Please design one phase conductor of a 400 A busway, 3,000 a year. Datum: mid-length y = 0, centre of thickness x = 0 in the middle stretch, mid-height z = 0.

Within the housing, y ±250, it is squeezed flat between two film-wrapped neighbours and must be straight. Outside, it has to move over to x −9.2 at both ends to meet a joint pack, which grips a blade 60 high and 4 thick over the last 45 mm. Overall length is 700. The bar is wrapped in two turns of 0.2 polyester film, which must not be cut by it. A contact tab 4 thick and 30 long, square at its foot, is welded on top at y 21.5, with its foot at z 28; it draws 160 A through its full section. The complete busway has to be light enough for one person, and the pack accepts tinned aluminium or copper.

Weight rules out copper: this bar is about 0.45 kg in aluminium and would be 1.5 kg in copper. I use 6101-T6 flat bar, 60 x 4, tinned after welding. At 237 mm² it carries 1.7 A/mm².

The long edges are fully round, so the film has no corner to tear on. That leaves no flat for the tab, so a seat 30 long is milled 2 deep at y 21.5, down to z 28. There the bar is its full 4 mm thick, and the weld can take in the tab's whole foot.

Each end is set over by two bends of about 15° at y 257.5 and 292.5, with a centreline radius of 20. The first bend begins about 5 mm outside the housing, which keeps the squeezed part straight. The second leaves 55 mm of straight end for the 45 mm contact.

The part in OpenSCAD (millimetres):

```openscad
// L3 bar.

$fn = 96;

OVERALL_L = 700;
BAR_H = 60;
BAR_T = 4;
EARTH_T = 2;
FILM = 0.4;  // two full turns of 0.2 polyester, which start and end under the bar's lower edge: no lap adds to the stack's width
END_PITCH = 14;  // pole pitch of that joint pack
KNEE_Y = 257.5;
FAN_L = 35;
BEND_R = 20;
STACK_PITCH = BAR_T + 2 * FILM;
STACK_W = 4 * STACK_PITCH + EARTH_T + 2 * FILM;
STEP = -1;  // the pole's place, counted from the straight bar
MIDDLE_X = STACK_W / 2 - 2.5 * STACK_PITCH;
STACK_X = MIDDLE_X + STEP * STACK_PITCH;
FAN = MIDDLE_X + STEP * END_PITCH - STACK_X;
TAB_L = 30;
TAB_PITCH = 43;
TAB_SEAT = BAR_T / 2;  // the bar's round edge is milled away here, for a square butt weld through the whole section
TAB_PLACE = 2;  // in the row L1, L2, L3, N
TAB_Y = (TAB_PLACE - 1.5) * TAB_PITCH;

BEND_STEPS = 8;
BEND_A = atan(-FAN / FAN_L);
BEND_TANGENT = BEND_R * tan(BEND_A / 2);

// Flat bar with round edges, as [across, up] points.
function bar_section() =
    let (r = BAR_T / 2, h = BAR_H / 2 - r, n = $fn / 2)
    [
        for (i = [0 : n]) [r * cos(180 * i / n), h + r * sin(180 * i / n)],
        for (i = [0 : n]) [-r * cos(180 * i / n), -h - r * sin(180 * i / n)]
    ];

// One end of the path up to the straight middle, as [x, y, heading from +y towards +x].
function fanned_end() = [
    [FAN, -OVERALL_L / 2, 0],
    for (i = [0 : BEND_STEPS])
        let (a = BEND_A * i / BEND_STEPS)
        [FAN + BEND_R * (1 - cos(a)), -KNEE_Y - FAN_L - BEND_TANGENT + BEND_R * sin(a), a],
    for (i = [0 : BEND_STEPS])
        let (a = BEND_A * (1 - i / BEND_STEPS))
        [-BEND_R * (1 - cos(a)), -KNEE_Y + BEND_TANGENT - BEND_R * sin(a), a]
];

// The section along its path: straight in the housing, set out to the joint's pitch at both ends.
module fanned_strip() {
    section = bar_section();
    end = fanned_end();
    path = [
        each end,
        for (i = [len(end) - 1 : -1 : 0]) [end[i][0], -end[i][1], -end[i][2]]
    ];
    n = len(section);
    m = len(path);

    polyhedron(
        points = [
            for (p = path, s = section)
                [p[0] + s[0] * cos(p[2]), p[1] - s[0] * sin(p[2]), s[1]]
        ],
        faces = [
            [for (j = [n - 1 : -1 : 0]) j],
            for (i = [0 : m - 2], j = [0 : n - 1])
                let (k = (j + 1) % n)
                each [
                    [i * n + j, i * n + k, (i + 1) * n + k],
                    [i * n + j, (i + 1) * n + k, (i + 1) * n + j]
                ],
            [for (j = [0 : n - 1]) (m - 1) * n + j]
        ],
        convexity = 4
    );
}

difference() {
    fanned_strip();
    // the tab's seat
    translate([-BAR_T, TAB_Y - TAB_L / 2, BAR_H / 2 - TAB_SEAT])
        cube([2 * BAR_T, TAB_L, BAR_T]);
}
```
